Roof of the suction duct in a window cleaning robot, and floor for its electronics. Datum: fan axis x=y=0, glass z=0; mm. "Opposite" means half a turn about the fan.
- Body's sealing rib, top z=25.6: R35.5 about x=75, bay to y=−54.5 and x=20.5, neck y=±27; corners R24 about (94,−30.5), R6 about (26.5,−48.5), hollow R4 about (16.5,−31) and hollow R8 about (43,35); and opposite.
- 2.9 screw posts, top z=27: (38,33.5), (89.4,39.5), (121,−12), (75,−61), (14,−43); and opposite.
- Inside: gearboxes to z=40.5, but the wall that carries the motor (x=71.5 to 74, y=−48.9 to −24.5) to z=41.8; motor 27.7 across, x=33.7 to 71.5, y=−36.7, z=34.5; and opposite. Leads leave at (27.4,−41) through 5×9 seals.
- Fan mount: 67.9 plug, flange z=43, 2.9 screws (±39.9,±14.5). Impeller 64 across, underside from z=29.7 up; its eye 22.4 across, end z=27.6.
- Board underside z=47.5; 2.2 screws (−52,−15), (−60,19), (−88,−24), (−106,20). Sensor port at (−101,−11), 5 mm seal.
- Battery 58×52 at (77,5.5), underside z=44.5.
- Suction 3.8 kPa; 50,000 a year.

One ABS moulding does both jobs. Its pan lies at z=43, with walls and roof 1.8 mm thick, just over the gearboxes. The motors are taller, and so are the walls that carry them, so two humps of 14.7 mm inner radius rise over both, with 0.85 mm to spare round the motors and 0.58 mm at the walls' corners, and the rest stays low.

In the middle a well drops to z=29 for the fan. Its 23.4 mm inlet leaves 0.5 mm round the turning eye, which limits the air that leaks back.

A groove under the flange takes a 2 mm foam strip. The rib squeezes it to 1.4 mm, and ten screws spread the pressure round the long seam.

Posts carry the board. The battery stands on a grid of low ribs, between four fences. The motors' leads pass open slots, 5 × 9 mm, which seals fill afterwards; the sensor's port has a round hole. The mould parts under the flange, and the cavity forms the well.

The model, in build123d:

```python
"""Duct cover."""

import functools
import math
from build123d import *

PAD_X = 75
Z_TOP = 65
WALL = 2
DRAFT = 1
BIG, SMALL = 2.9, 2.2  # thread-forming screws
PILOT, CLEAR, BOSS = {BIG: 2.3, SMALL: 1.8}, {BIG: 3.3, SMALL: 2.6}, {BIG: 6.4, SMALL: 5.2}
THIN = 1.8
SPUR_M = 0.6
PINION_TEETH = 12
GEAR_TEETH = 68
WORM_M = 0.5
WHEEL_TEETH = 64
WORM_PITCH_R = 2.5
HELIX = math.degrees(math.asin(WORM_M / (2 * WORM_PITCH_R)))
WHEEL_R = WORM_M * WHEEL_TEETH / 2 / math.cos(math.radians(HELIX))
PIN_ANGLE, PIN_REACH = -49, SPUR_M * (PINION_TEETH + GEAR_TEETH) / 2
PIN_Y = PIN_REACH * math.sin(math.radians(PIN_ANGLE))
WORM_Y = PIN_Y - WHEEL_R - WORM_PITCH_R
Z_WORM = 34.5
EAR_T = 3
DUCT_R, DUCT_NECK, BAY_X, BAY_Y = 35.5, 27, 20.5, -54.5  # the middle line of the duct's gasket
GASKET_W = 3.1
FLANGE_W = 2.8
Z_DUCT_WALL = 25.6
Z_FLANGE = 27
Z_PAN = 43
HUMP_R, HUMP_X0, HUMP_X1 = 14.7, 33, 76
WELL_R, INLET_D, Z_WELL = 34, 23.4, 29
MOUNT_SCREW_R = 42.5
Z_MAIN = 47.5
MAIN_SCREWS = [(-52, -15), (-60, 19), (-88, -24), (-106, 20)]
SENSOR = (-101, -11)
GROMMET_D = 5
GROMMET_L = 9
GROMMET_X = 27.4
GROMMET_Y = -41
BATTERY_X = 77
BATTERY_Y = 5.5
BATTERY_L = 58
BATTERY_W = 52
Z_BATTERY = 44.5
SUB, CUT_TO = Mode.SUBTRACT, Mode.INTERSECT
UP = (Align.CENTER, Align.CENTER, Align.MIN)


def belt(wheels, grow=0.0):
    """The outline that runs anticlockwise round circles (x, y, r), grown by an offset; a negative r is a hollow curve."""
    wheels = [(Vector(x, y), r + grow) for x, y, r in wheels]
    runs = []
    for (a, ra), (b, rb) in zip(wheels, wheels[1:] + wheels[:1]):
        way = (b - a).normalized()
        out = way.rotate(Axis.Z, -math.degrees(math.acos(max(-1, min(1, (ra - rb) / (b - a).length)))))
        runs.append((a + out * ra, b + out * rb, out.rotate(Axis.Z, 90)))
    edges = []
    for (start, end, heading), following in zip(runs, runs[1:] + runs[:1]):
        edges += [Edge.make_line(start, end), Edge.make_tangent_arc(end, heading, following[0])]
    return Face(Wire(edges))


def prism(face, z0, z1, draft=DRAFT, mode=Mode.ADD):
    """Extrudes an outline from z0 to z1; it narrows on the way by the draft."""
    face = face.faces()[0].moved(Location((0, 0, z0)))
    face = face if face.normal_at().Z * (z1 - z0) > 0 else -face
    return extrude(face, abs(z1 - z0), taper=draft, mode=mode)


def posts(places, d, z0, z1, draft=DRAFT, mode=Mode.ADD):
    """Round bosses or holes of diameter d at z0, which narrow toward z1."""
    high = abs(z1 - z0)
    with Locations(*[Location((x, y, z0), (0 if z1 > z0 else 180, 0, 0)) for x, y in places]):
        if draft:
            return Cone(d / 2, d / 2 - high * math.tan(math.radians(draft)), high, align=UP, mode=mode)
        return Cylinder(d / 2, high, align=UP, mode=mode)


def slab(x0, x1, y0, y1, z0, z1, draft=DRAFT, mode=Mode.ADD):
    return prism(Face(Wire.make_polygon([(x0, y0), (x1, y0), (x1, y1), (x0, y1)])), z0, z1, draft, mode)


def polar(r, *angles, about=(0, 0)):
    return [(about[0] + r * math.cos(math.radians(a)), about[1] + r * math.sin(math.radians(a))) for a in angles]


def both_ends(places):
    """Places at the +x end, and the same turned half a turn about the fan."""
    return [*places, *[(-x, -y) for x, y in places]]


def lug(at, toward, r):
    """The plan of an ear that runs from a screw into the wall at another point."""
    return belt([(*at, r), (*toward, r)])


RIGHT = (PAD_X, 0)
COVER_EARS = [((38, 33.5), (38, 25)), *zip(polar(DUCT_R + 6.5, 70, about=RIGHT), polar(DUCT_R - 2, 70, about=RIGHT)), ((121, -12), (113, -14)), ((PAD_X, BAY_Y - 6.5), (PAD_X, BAY_Y + 2)), ((BAY_X - 6.5, -43), (BAY_X + 2, -43))]
COVER_SCREWS = both_ends([at for at, _ in COVER_EARS])
MOUNT_SCREWS = both_ends(polar(MOUNT_SCREW_R, -20, 20))
GROMMETS = both_ends([(GROMMET_X, GROMMET_Y)])
GROMMET = [(0, side * (GROMMET_L - GROMMET_D) / 2, GROMMET_D / 2) for side in (-1, 1)]
DUCT_HALF = [(BAY_X - 4, -DUCT_NECK - 4, -4), (BAY_X + 6, BAY_Y + 6, 6), (PAD_X + 19, BAY_Y + 24, 24), (PAD_X, 0, DUCT_R), (43, DUCT_NECK + 8, -8)]
DUCT = [*DUCT_HALF, *[(-x, -y, r) for x, y, r in DUCT_HALF]]


def hump(turn, grow, mode):
    """The vault over one drive motor; its ends and feet lean for draft."""
    r, z0 = HUMP_R + grow, Z_PAN - 4
    with BuildPart() as vault:
        with Locations(((HUMP_X0 + HUMP_X1) / 2, WORM_Y, Z_WORM)):
            Cylinder(r, 60, rotation=(0, 90, 0))
        slab(HUMP_X0 - grow, HUMP_X1 + grow, WORM_Y - 20, WORM_Y + 20, z0, Z_TOP, 1.5, CUT_TO)
    return add(vault.part.rotate(Axis.Z, turn), mode=mode)


@functools.cache
def make_duct_cover():
    groove, z_lip = GASKET_W / 2 + 0.15, Z_DUCT_WALL - 1.1
    with BuildPart() as room:
        prism(belt(DUCT, -FLANGE_W), z_lip, Z_PAN - THIN, 0.7)
        posts([(0, 0)], 2 * (WELL_R + WALL) + 0.3, Z_PAN + 1, Z_FLANGE + 0.5, 0.7, SUB)
        posts(MOUNT_SCREWS, BOSS[BIG] - 0.4, Z_PAN, Z_PAN - 8.5, mode=SUB)
    with BuildPart() as cover:
        prism(belt(DUCT, FLANGE_W + 0.05), Z_FLANGE, Z_FLANGE + WALL)
        prism(belt(DUCT, FLANGE_W + 0.05), Z_FLANGE, z_lip)
        prism(belt(DUCT, groove), z_lip, Z_FLANGE, mode=SUB)
        prism(belt(DUCT, -groove), Z_FLANGE, z_lip)
        prism(belt(DUCT, THIN - FLANGE_W), Z_FLANGE, Z_PAN, 0.7)
        posts([(0, 0)], 2 * (WELL_R + WALL) + 0.6, Z_FLANGE, Z_PAN, 0.7)
        for turn in (0, 180):
            hump(turn, THIN, Mode.ADD)
            for at, toward in COVER_EARS:
                prism(lug(at, toward, BOSS[BIG] / 2).rotate(Axis.Z, turn), Z_FLANGE, Z_FLANGE + EAR_T)
        add(room.part, mode=SUB)
        for turn in (0, 180):
            hump(turn, 0, SUB)
        posts([(0, 0)], 2 * WELL_R + 0.3, Z_PAN, Z_WELL, 0.7, SUB)
        posts([(0, 0)], INLET_D, Z_WELL, Z_FLANGE, 0, SUB)
        posts(COVER_SCREWS, CLEAR[BIG], Z_FLANGE, Z_FLANGE + EAR_T, 0, SUB)
        posts(MOUNT_SCREWS, PILOT[BIG], Z_PAN, Z_PAN - 7.2, 0, SUB)
        posts([SENSOR], GROMMET_D, Z_PAN, Z_PAN - THIN - 0.1, 0, SUB)
        for x, y in GROMMETS:
            prism(belt(GROMMET).moved(Pos(x, y)), Z_PAN, Z_PAN - THIN - 0.1, 0, SUB)
        posts(MAIN_SCREWS, BOSS[SMALL], Z_PAN - 0.5, Z_MAIN)
        posts(MAIN_SCREWS, PILOT[SMALL], Z_MAIN, Z_PAN - 0.9, 0, SUB)
        x0, x1, y0, y1 = (middle + side * (size / 2 + 0.2) for middle, size in ((BATTERY_X, BATTERY_L), (BATTERY_Y, BATTERY_W)) for side in (-1, 1))
        for k in (-1, 0, 1):  # a grid of ribs carries the battery, and four fences hold it
            slab(PAD_X + 14 * k - 0.6, PAD_X + 14 * k + 0.6, y0 + 2, y1 - 5, Z_PAN - 0.5, Z_BATTERY)
            slab(x0 + 4, x1 - 5, 3 + 14 * k - 0.6, 3 + 14 * k + 0.6, Z_PAN - 0.5, Z_BATTERY)
        for fence in ((x0 - 1.4, x0, -8, 8), (x1, x1 + 1.4, -14, 4), (PAD_X - 6, PAD_X + 6, y1, y1 + 1.4), (PAD_X + 7, PAD_X + 25, y0 - 1.4, y0)):
            slab(*fence, Z_PAN - 0.5, Z_BATTERY + 7, 0.7)
    return cover.part


result = make_duct_cover()
```
